The back of an underwater stereo camera housing has to be closed, and the whole head hangs from this same part. Dimensions are from the centre of the housing's back face.

1. The housing is 146 by 46 mm. Its opening has round ends, 133 by 32 mm. Four tapped M4 holes lie at x ±67.5, y ±17.5.
2. Two M12 × 1.5 cable glands with 8 mm of thread stand at x ±45, y 0. Each seals with a 12 × 1 O-ring.
3. A 4 mm sheet hanger, 56 mm wide, lies on the outside with four M4 screws at x ±18, y ±8. These carry the head, under 1 kg.
4. A leak-test port for an M3 screw with a 3 × 1 O-ring goes at x 59, y 0.
5. Fresh water, 5 m deep. Two a year.

At 5 m the water presses with only 0.05 MPa. Across the 37 mm seal line that bends a 10 mm plate at about 0.05 × 37² × 0.75 / 10² = 0.5 MPa, so threads set the thickness, not pressure. Ten millimetres takes the glands' full 8 mm of thread. It also lets the hanger's M4 holes stay blind: drilled 7.6 mm deep, they leave 2.4 mm of metal, so they need no seals.

I mill the cover from 6061 plate on both sides. The inner face has a groove for a 2 mm O-ring, 2.7 wide and 1.5 deep, which squeezes it by a quarter. The groove follows the opening's round ends, and this keeps the four corner screws outside the seal. On the outer face, recesses 0.75 mm deep hold the 1 mm O-rings under the glands and the test screw.

The part in OpenSCAD (millimetres):

```openscad
// Camera cover.

$fn = 192;

PITCH = 0.7;  // M4
CLEAR = 4.5;  // M4
HANGER_TAP = 6.2;
RECESS_W = 1.25;  // under heads, for O-rings of 1 cord
RECESS_DEPTH = 0.75;
PORT_THREAD = 12;
HEAD_W = 146;
HEAD_H = 46;
LENS_X = 50.5;
COVER_T = 10;
HEAD_SEAL_H = 37.2;
HEAD_GROOVE_W = 2.7;
HEAD_GROOVE_DEPTH = 1.5;
COVER_SCREW = [67.5, 17.5];
GLAND_X = 45;
HANGER_SCREW = [18, 8];
HEAD_VENT = [59, 0];
eps = 0.01;

module fours(p) {
    for (i = [-1, 1], j = [-1, 1])
        translate([i * p.x, j * p.y]) children();
}

module rod(d, z0, z1) {
    translate([0, 0, z0]) cylinder(d = d, h = z1 - z0);
}

module slab(w, h, z0, z1, r) {
    translate([0, 0, z0])
        linear_extrude(z1 - z0)
            offset(r) square([w - 2 * r, h - 2 * r], center = true);
}

module slot(length, d) {
    hull()
        for (x = [-length / 2, length / 2])
            translate([x, 0]) circle(d = d);
}

// Through hole with an O-ring recess in the outer face.
module sealed_hole(d) {
    rod(d, -COVER_T - eps, eps);
    rod(d + 2 * RECESS_W, -COVER_T - eps, RECESS_DEPTH - COVER_T);
}

// Blind tapped hole into the outer face, drilled two pitches deeper than the thread.
module tapped(size, depth) {
    rod(size, -COVER_T - eps, depth - COVER_T);
    rod(size - PITCH, -COVER_T - eps, depth + 2 * PITCH - COVER_T);
}

difference() {
    slab(HEAD_W, HEAD_H, -COVER_T, 0, 1);

    translate([0, 0, -HEAD_GROOVE_DEPTH])
        linear_extrude(HEAD_GROOVE_DEPTH + eps)
            difference() {
                slot(2 * LENS_X, HEAD_SEAL_H + HEAD_GROOVE_W);
                slot(2 * LENS_X, HEAD_SEAL_H - HEAD_GROOVE_W);
            }

    fours(COVER_SCREW) rod(CLEAR, -COVER_T - eps, eps);
    for (x = [-GLAND_X, GLAND_X])
        translate([x, 0]) sealed_hole(PORT_THREAD);
    translate(HEAD_VENT) sealed_hole(3);
    fours(HANGER_SCREW) tapped(4, HANGER_TAP);
}
```
